A small laser rangefinder looks straight down from a drone to measure its height. It is 11.6 x 20.6 mm in plan and 10.1 mm high, with two lenses 6.8 mm across, 8.5 mm apart along its length, that stand 1.5 mm out below; its lead leaves at the top. It has to hang under a flat lug with two M2 threads, 32 mm apart fore and aft, and a 5 mm hole midway between them for the lead; from that midpoint, the battery in its foam sleeve hangs 10.5 mm to one side and the floor is 32.8 mm below when the drone has landed. The unit weighs 4 g, must come off from below, and 30 a year are built.

With 4 g to hold, only fit and access matter. The bracket is a small open-topped box, printed in PA12 powder with 1.5 mm walls, and the rangefinder is glued in from above. Its pocket is 12 x 21 mm, which leaves 0.2 mm round the unit.

The box is 15 mm wide, so it clears the battery's sleeve beside it by 3 mm. It hangs 12 mm deep and stays about 21 mm off the floor. Both lenses look out through one slot of 17 x 8 mm in the bottom, and the open top lets the lead go straight up through the lug's hole.

A flange 2 mm thick and 40 mm long has the two M2 clearance holes, one beyond each end of the box. The bottom runs on 20 mm forward as a sole, which covers the front screw, so a 6 mm hole in it lets screw and driver through.

CAD program (OpenSCAD, mm):

```openscad
// Rangefinder bracket. Hangs from z = 0.

$fn = 96;

M2_CLEAR = 2.4;
FINDER_BOX = [15, 24, 12];
FINDER_EARS = 32;
FINDER_WALL = 1.5;
FINDER_LIP = 20;

width = FINDER_BOX[0];
length = FINDER_BOX[1];
height = FINDER_BOX[2];
corner = 1.5;
eps = 0.01;

// Slot along y, measured over its round ends
module slot(overall, across) {
    hull()
        for (side = [-1, 1])
            translate([0, side * (overall - across) / 2])
                circle(d = across);
}

module rounded_rectangle(x, y, r) {
    offset(r = r)
        square([x - 2 * r, y - 2 * r], center = true);
}

difference() {
    union() {
        translate([0, 0, -2])
            linear_extrude(2)
                slot(FINDER_EARS + 8, 9);

        translate([0, 0, -height])
            linear_extrude(height)
                rounded_rectangle(width, length, corner);

        // its sole runs forward, with a way for the driver
        translate([0, 0, -height])
            linear_extrude(FINDER_WALL)
                difference() {
                    translate([0, FINDER_LIP / 2])
                        rounded_rectangle(width, length + FINDER_LIP, corner);
                    translate([0, FINDER_EARS / 2])
                        circle(r = 3);
                }
    }

    // Room for the rangefinder, open at the top
    translate([-width / 2 + FINDER_WALL, -length / 2 + FINDER_WALL, -height + FINDER_WALL])
        cube([width - 2 * FINDER_WALL, length - 2 * FINDER_WALL, height - FINDER_WALL + eps]);

    // Window in the sole and screw holes in the ears
    translate([0, 0, -height - eps])
        linear_extrude(height + 2 * eps) {
            slot(17, 8);
            for (side = [-1, 1])
                translate([0, side * FINDER_EARS / 2])
                    circle(d = M2_CLEAR);
        }
}
```
